- This piece joins two flat chest plates, with the circuit boards on them, to the round pole of a light stand.
- Datum: the pole's axis, at the height of the shoulder bar above it.
- Pole: 19 mm, smooth, not to be drilled. Apart from a 5 mm rivet that stands 1 mm out of its front at 96 mm, it is free from 82 to 285 mm below the datum.
- Plates: 4 mm thick, front faces 16 mm behind the pole's axis, meeting on the centre line. Their 3.4 mm screw holes are 6 mm to either side, at 104 and 176 mm below the datum.
- Load: about 0.3 kg of plates, boards and wiring. Tugs on the cables try to turn the chest round the pole.
- It must come off for service. Indoors, five a year.

The load is small, so the real task is to stop the chest turning or sliding on a smooth pole. I print a PETG block 20 mm wide and 102 mm high with a 19 mm groove for the pole.

Two cable ties hold it on. They run in tunnels 1.3 mm deep in the rear face, so the plates still lie flat over them. To stop turning, two 3 mm ears reach round the pole's sides, and an M3 bolt passing 0.5 mm in front of the pole draws them together.

The plates' tapping screws go into holes 6.5 mm deep, which end 1.1 mm short of the groove at the nearest point.

It prints on its back with the groove up. The ears then bend across their layers, so the lock nut is run up only until they grip.

The part in CadQuery (millimetres):

```python
"""Chest spine. A saddle between the pole and both chest plates, with a tunnel for each tie, and two ears that a bolt draws onto the pole."""

import cadquery as cq

PLAY = 0.3
M3_CLEAR = 3.4
PILOT = 2.4
SPIGOT_FOOT = 82
POLE_TUBES = ((19, SPIGOT_FOOT, 300), (22, 300, 500), (25, 500, 1100))  # diameter, from, to
CHEST_Y = 16
SPINE_W, SPINE_TOP, SPINE_LOW, SPINE_FRONT, SPINE_SCREWS = 20, -84, -186, 5, [(x, z) for x in (-6, 6) for z in (-104, -176)]
CHEST_TIES, TIE_W, TIE_T = (-89, -117), 3.6, 1
SPINE_EARS, SPINE_BOLT = (25, 16, 28), (-11.5, -150)  # over both ears, their reach and their height; the bolt's y and z

SPINE_BACK = CHEST_Y - TIE_T - PLAY

(wide, reach, high), (bolt_y, bolt_z), pole = SPINE_EARS, SPINE_BOLT, POLE_TUBES[0][0]

ears = (
    cq.Workplane("XY", origin=(0, -reach, bolt_z))
    .box(wide, reach + CHEST_Y, high, centered=(True, False, True))
    .faces("<Y").edges("|X").fillet(3)
)
spine = cq.Workplane("XY", origin=(0, SPINE_FRONT, SPINE_LOW)).box(
    SPINE_W, CHEST_Y - SPINE_FRONT, SPINE_TOP - SPINE_LOW, centered=(True, False, False)
)
pole_bore = cq.Workplane("XY", origin=(0, 0, SPINE_LOW)).circle(pole / 2).extrude(SPINE_TOP - SPINE_LOW)
ear_gap = cq.Workplane("XY", origin=(0, -reach, bolt_z)).box(pole, reach, high, centered=(True, False, True))
bolt_hole = cq.Workplane("YZ", origin=(-wide / 2, bolt_y, bolt_z)).circle(M3_CLEAR / 2).extrude(wide)

back = cq.Workplane("XZ", origin=(0, CHEST_Y, 0))
tie_tunnels = (
    back.pushPoints([(0, z) for z in CHEST_TIES])
    .rect(SPINE_W, TIE_W + 1)
    .extrude(CHEST_Y - SPINE_BACK)
)
screw_holes = back.pushPoints(SPINE_SCREWS).circle(PILOT / 2).extrude(6.5)

result = (
    ears.union(spine)
    .cut(pole_bore)
    .cut(ear_gap)
    .cut(bolt_hole)
    .cut(tie_tunnels)
    .cut(screw_holes)
)
```
